- Covers the long top slot of a slide and stays still while the carriage passes under it. Datum: middle of the base, z from the mounting face.
- Slot: 21.6 mm wide, between magnetic lips at z 53.7 in a recess 30.6 mm wide.
- Carriage: travels 105 mm each way from x -5. Its guides lift the strip to z 64.5 over ±43 mm from its centre, with ramps of 28 mm radius. Sprung shoes press it back down 76 mm from the centre.
- Ends: clamped under 1.2 mm plates by M3 screws at y ±7, at x 209 and x -207. The second clamp must allow 1.5 mm of take-up each way, and pulls the strip with 5 N.
- Constant flexing at up to 150 mm/s, with dry chips.
- 1,000 a year.

The strip must bend over 28 mm ramps for its whole life and be drawn to magnets. Hard-rolled 301 does both.

Thickness follows from bending: 190,000 × 0.1 / 56 = 340 MPa at 0.1 mm, but over 1,000 MPa at 0.3 mm. The 30 mm width overlaps each lip by 4.2 mm and leaves 0.3 mm at each edge of the recess.

It is pierced and cropped from coil bought slit to width with rounded edges, so no tool nicks the edges that flex. The wave over the carriage isn't formed: the strip takes it by its own spring, on two 33° arcs at each end.

The fixed end has round 3.4 mm holes. The other has slots 6.4 mm long for the take-up, and its tip is turned up 1.3 mm, level with the clamp's top, so the clamp can push against it to draw the strip tight.

CAD program (CadQuery, mm):

```python
"""Dust strip. Flat foil, drawn as it lies with the carriage at mid stroke; it takes this wave by its own spring."""

import math
import cadquery as cq

CARRIAGE_X = -5  # mid stroke
CLEAR = {2.5: 2.7, 3: 3.4, 4: 4.5, 5: 5.5}
BASE_L = 430
BASE_END = BASE_L / 2
DECK_Z = 62
STRIP_W = 30
STRIP_T = 0.1
STRIP_Z = 53.7
STRIP_TAKE_UP = 1.5  # each way: the front clamp slides on its slots and draws the strip to 5 N by its turned-up end
HOOK_H, HOOK_R = 1.3, 0.4  # that end, flush with the clamp's top
GUIDE_T, CREST_X, STRIP_R, STRIP_ANGLE = 2.5, 43, 28, 33
CREST_Z = DECK_Z + GUIDE_T
STRIP_TURN = math.radians(STRIP_ANGLE)
STRIP_SLOPE_L = (CREST_Z - STRIP_Z - (2 * STRIP_R + STRIP_T) * (1 - math.cos(STRIP_TURN))) / math.sin(STRIP_TURN)
LANDING_X = CREST_X + (2 * STRIP_R + STRIP_T) * math.sin(STRIP_TURN) + STRIP_SLOPE_L * math.cos(STRIP_TURN)
CLAMP_L = 12
CLAMP_SCREW_Y = 7
CLAMP_SLOT_L = CLEAR[3] + 2 * STRIP_TAKE_UP  # hidden under the screws' heads
STRIP_ENDS = {-1: -BASE_END + STRIP_TAKE_UP + STRIP_T + HOOK_R, 1: BASE_END}  # of its flat part
CLAMP_X = {end: x - end * CLAMP_L / 2 for end, x in STRIP_ENDS.items()}
SIDES = (-1, 1)


def face(z, crest_r, foot_r):
    """Points from the hook's top to the far end, and the radius between each two (0: straight)."""
    waves = {}
    for end in SIDES:
        crest, foot = (CARRIAGE_X + end * CREST_X, CREST_Z + z), (CARRIAGE_X + end * LANDING_X, STRIP_Z + z)
        run, rise = end * math.sin(STRIP_TURN), 1 - math.cos(STRIP_TURN)
        upper, lower = (crest[0] + crest_r * run, crest[1] - crest_r * rise), (foot[0] - foot_r * run, foot[1] + foot_r * rise)
        waves[end] = [crest, upper, lower, foot, (STRIP_ENDS[end], STRIP_Z + z)]
    hook_r = HOOK_R + STRIP_T - z
    heel, top = (STRIP_ENDS[-1] - hook_r, STRIP_Z + z + hook_r), (STRIP_ENDS[-1] - hook_r, STRIP_Z + HOOK_H)
    points = [top, heel] + waves[-1][::-1] + waves[1]
    radii = [0, -hook_r, 0, -foot_r, 0, crest_r, 0, crest_r, 0, -foot_r, 0]
    return points, radii


under, under_radii = face(0, STRIP_R, STRIP_R + STRIP_T)
over, over_radii = face(STRIP_T, STRIP_R + STRIP_T, STRIP_R)
points = under + over[::-1]
radii = under_radii + [0] + [-radius for radius in reversed(over_radii)]

profile = cq.Workplane("XZ").moveTo(*points[0])
for point, radius in zip(points[1:], radii):
    profile = profile.radiusArc(point, radius) if radius else profile.lineTo(*point)
strip = profile.close().extrude(STRIP_W / 2, both=True)

slots = (
    cq.Workplane("XY", origin=(CLAMP_X[-1], 0, STRIP_Z))
    .pushPoints([(0, side * CLAMP_SCREW_Y) for side in SIDES])
    .slot2D(CLAMP_SLOT_L, CLEAR[3])
    .extrude(STRIP_T)
)
holes = (
    cq.Workplane("XY", origin=(CLAMP_X[1], 0, STRIP_Z))
    .pushPoints([(0, side * CLAMP_SCREW_Y) for side in SIDES])
    .circle(CLEAR[3] / 2)
    .extrude(STRIP_T)
)

result = strip.cut(slots).cut(holes)
```
